A removable mast drops over an upright hub, and this piece closes round the hub from outside so that the mast can't lean away from it. All the bends share one centre and a 60 degree V: the mast's cover has an outside radius of 4.9 mm, and the hub, 4.76 mm thick, an outside radius of 10.2 mm and flanks with 36 mm of straight. Two 5.8 mm square spacers stand on the cover's flanks, from 37 to 42.8 mm along the straight, and carry the piece; it has 44 mm of height, and takes 2 kN when the raised sheet is pushed sideways. Build 2,400 a year for site use.

The piece has to follow the hub with a small, even gap, so it is a V too. Its inside radius is 4.9 + 5.8 = 10.7 mm, which leaves 0.5 mm outside the hub for paint and easy seating. The flanks run 42.8 mm straight, to the outer edges of the spacers, where they are welded.

I use 3.04 mm S235 sheet, laser-cut and bent once. The hub pulls at the ridge, so the flanks work mainly in tension: with 38 mm of height, each carries 1,155 / (38 x 3.04) = 10 MPa. The bend is worse off: at the ridge the line of each flank's pull passes 6.1 mm from the middle of the sheet, and bends it to about 1,155 x 6.1 / (38 x 3.04² / 6) = 120 MPa, half of the 235 MPa at which S235 yields. The height gives a long weld on each spacer, and leaves 6 mm of the room free. The piece is tumbled, and powder-coated with the mast housing.

CAD program (OpenSCAD, mm):

```openscad
// Pocket.

$fn = 96;

T_MAST = 1.9;
T = 3.04;
COVER_R = 3;
SPACER = 5.8;
POCKET_H = 38;
COVER_OUT = COVER_R + T_MAST;
HUB_FLAT = 36;

function polar(r, angle) = r * [cos(angle), sin(angle)];

function arc(r, start, end) =
    let (steps = ceil($fn * abs(end - start) / 360))
    [for (i = [0:steps]) polar(r, start + (end - start) * i / steps)];

// Sheet folded along z; flat: the length of each straight side, r: the inside radius.
module folded(flat, t, r, length) {
    linear_extrude(height = length)
        polygon(concat(
            [polar(r + t, 240) + polar(flat, -30)],
            arc(r + t, 240, 120),
            [polar(r + t, 120) + polar(flat, 30)],
            [polar(r, 120) + polar(flat, 30)],
            arc(r, 120, 240),
            [polar(r, 240) + polar(flat, -30)]
        ));
}

r = COVER_OUT + SPACER;
t = T;
flat = HUB_FLAT + 1 + SPACER;
height = POCKET_H;

folded(flat, t, r, height);
```
